- Holds a drone's GPS module and tilts tail down by 0 to 30 degrees, set by hand.
- Module: 22 x 22 mm, 6 to 8 mm high, with its plug at the front edge. It must survive crashes without glue.
- All positions from the hinge axis, which runs crosswise, with the tray level.
- Hinge: a fixed boss, 10 mm between its end faces and 5.4 mm across, for an M2 x 18 screw and a lock nut 4 mm across flats. Friction holds the angle. The boss sits on a knuckle 9.2 mm wide, which rises 3.4 mm above the axis and, above the lower stop's ledge, reaches 6.3 mm behind it.
- Beside the hinge, from 4 to 8 mm below the axis and back to 8.5 mm behind it, fixed struts leave 16.8 mm of width; nothing may hang more than 8 mm below the axis.
- Level stop: a bar whose front face points at the axis, 35 degrees behind straight down, from 4 to 8 mm below it.
- Lower stop: a ledge 5.8 to 9.5 mm behind the axis, which meets a flat underside 0.9 mm above the axis at 30 degrees.
- Finger load 30 N. 500 a year, in a shop that routs sheet and moulds plastics.

A module held without glue calls for a stretchy seat, so the tray is TPU. Its pocket is 21.8 mm square for the 22 mm module. A strap, 4 mm wide and moulded in one piece, crosses 5.8 mm above the pocket's floor and stretches over anything from 6 to 8 mm high. The front wall is open for the plug.

Below is a fork 16 mm wide with a 10 mm gap, leaving two 3 mm cheeks that the screw squeezes onto the boss. One cheek has a 0.8 mm deep hexagon, 3.8 mm across flats, that keeps the nut from turning. Heels on the fork follow the bar's 35-degree face and stop the tray level.

At the lower stop, a 30 N push on the rear edge, 22.4 mm back, puts at least 30 × 22.4 / 9.5 = 71 N on the ledge. The floor there is 2.6 mm thick; a test has to confirm it. At the level stop, the same push upward puts at least 30 × 22.4 / 9.8 = 69 N on the two heels, whose necks are only 3.3 mm wide and 3 mm thick; the test has to cover them too.

One slide forms the strap's underside, the hinge's bore, the nut's pocket and the notch above the heels, which would otherwise hook the tray in the mould.

CAD program (FreeCAD, mm):

```python
"""GPS tray."""

import FreeCAD as App
import Part
from FreeCAD import Vector
from math import cos, radians, sin, tan

M2_CLEAR = 2.2
GRIP = 0.2  # a TPU seat is this much smaller than what it holds
M2_NUT_AF = 4
M2_HEAD_ROOM = 4.3
HINGE_Z = 8
STOP_RAKE = tan(radians(35))
POCKET, POCKET_H, TRAY_WALL = 22 - GRIP, 7, 1.8
TRAY_FRONT, TRAY_UNDER, TRAY_CHAMFER = -3, 0.9, 1.2
TRAY_FLOOR_T = 2.6  # bears a finger's push against the lower stop
FORK_GAP, FORK_W, FORK_L, FORK_EYE = 10, 16, 6.8, 3
FORK = [(TRAY_FRONT, TRAY_UNDER, 0), (TRAY_FRONT, -FORK_EYE, 3), (FORK_EYE, -HINGE_Z, 1.5), (HINGE_Z * STOP_RAKE, -HINGE_Z, 0),
        (FORK_EYE * STOP_RAKE, -FORK_EYE, 0), (FORK_L, TRAY_UNDER, 0)]  # from the side, with its heel
FORK_NUT_DEPTH = 0.8  # keeps the hinge's nut from turning
STRAP_Y, STRAP_W, STRAP_T = 12, 4, 1.2  # level with the rim
CHEEK_L, CHEEK_T, CHEEK_DROP = 9, 1, 2.2
DRAIN_X, DRAIN_W, DRAIN_L, DRAIN_FLANK = 3.3, 4.4, 3.8, 76
TRAY_W = POCKET + 2 * TRAY_WALL
TRAY_FLOOR = TRAY_UNDER + TRAY_FLOOR_T
TRAY_RIM = TRAY_FLOOR + POCKET_H
X = Vector(1, 0, 0)


def block(width, length, height, y, z):
    """A box centred on x = 0, from y back and from z up."""
    return Part.makeBox(width, length, height, Vector(-width / 2, y, z))


def prism(points, along):
    """A closed outline, extruded."""
    return Part.Face(Part.makePolygon(points + points[:1])).extrude(along)


back = TRAY_FRONT + TRAY_W - TRAY_WALL
strap_front = STRAP_Y - STRAP_W / 2

part = block(TRAY_W, TRAY_W, TRAY_RIM - TRAY_UNDER, TRAY_FRONT, TRAY_UNDER)
part = part.makeChamfer(TRAY_CHAMFER, [e for e in part.Edges
                                       if e.BoundBox.ZMax < TRAY_UNDER + 0.01 and abs(e.CenterOfMass.x) > 1])
part = part.fuse(block(TRAY_W + 2 * CHEEK_T, CHEEK_L, POCKET_H - CHEEK_DROP, TRAY_FRONT, TRAY_FLOOR))
part = part.cut(block(POCKET, POCKET, POCKET_H, TRAY_FRONT + TRAY_WALL, TRAY_FLOOR))
part = part.fuse(block(POCKET, STRAP_W, STRAP_T, strap_front, TRAY_RIM - STRAP_T)).removeSplitter()

# window for the core under the strap
part = part.cut(Part.makeBox(TRAY_WALL, STRAP_W, POCKET_H - STRAP_T, Vector(POCKET / 2, strap_front, TRAY_FLOOR)))
# opening for the module's plug
part = part.cut(block(FORK_W, TRAY_WALL, POCKET_H, TRAY_FRONT, TRAY_FLOOR))

# fork
fork = prism([Vector(-FORK_W / 2, y, z) for y, z, radius in FORK], X * FORK_W)
for y, z, radius in FORK:
    if radius:
        fork = fork.makeFillet(radius, [e for e in fork.Edges if (e.CenterOfMass - Vector(0, y, z)).Length < 0.01])
part = part.fuse(fork).removeSplitter()
part = part.cut(block(FORK_GAP, FORK_L - TRAY_FRONT, HINGE_Z + TRAY_FLOOR, TRAY_FRONT, -HINGE_Z))

drain_front = DRAIN_W / 2 - DRAIN_L / tan(radians(DRAIN_FLANK))
for x in (DRAIN_X, -DRAIN_X):
    part = part.cut(prism([Vector(x - drain_front, back - DRAIN_L, TRAY_UNDER),
                           Vector(x + drain_front, back - DRAIN_L, TRAY_UNDER),
                           Vector(x + DRAIN_W / 2, back, TRAY_UNDER),
                           Vector(x - DRAIN_W / 2, back, TRAY_UNDER)], Vector(0, 0, TRAY_FLOOR_T)))

nut_radius = (M2_NUT_AF - GRIP) / 2 / cos(radians(30))
nut = prism([Vector(FORK_W / 2 - FORK_NUT_DEPTH, nut_radius * cos(radians(a)), nut_radius * sin(radians(a)))
             for a in range(30, 390, 60)], X * (TRAY_W / 2))
part = part.cut(nut)
part = part.cut(Part.makeCylinder(M2_CLEAR / 2, FORK_W, Vector(-FORK_W / 2, 0, 0), X))
# room for the screw's head
part = part.cut(Part.makeCylinder(M2_HEAD_ROOM / 2, TRAY_W / 2, Vector(-FORK_W / 2, 0, 0), -X))

result = part.removeSplitter()
Part.show(result)
```
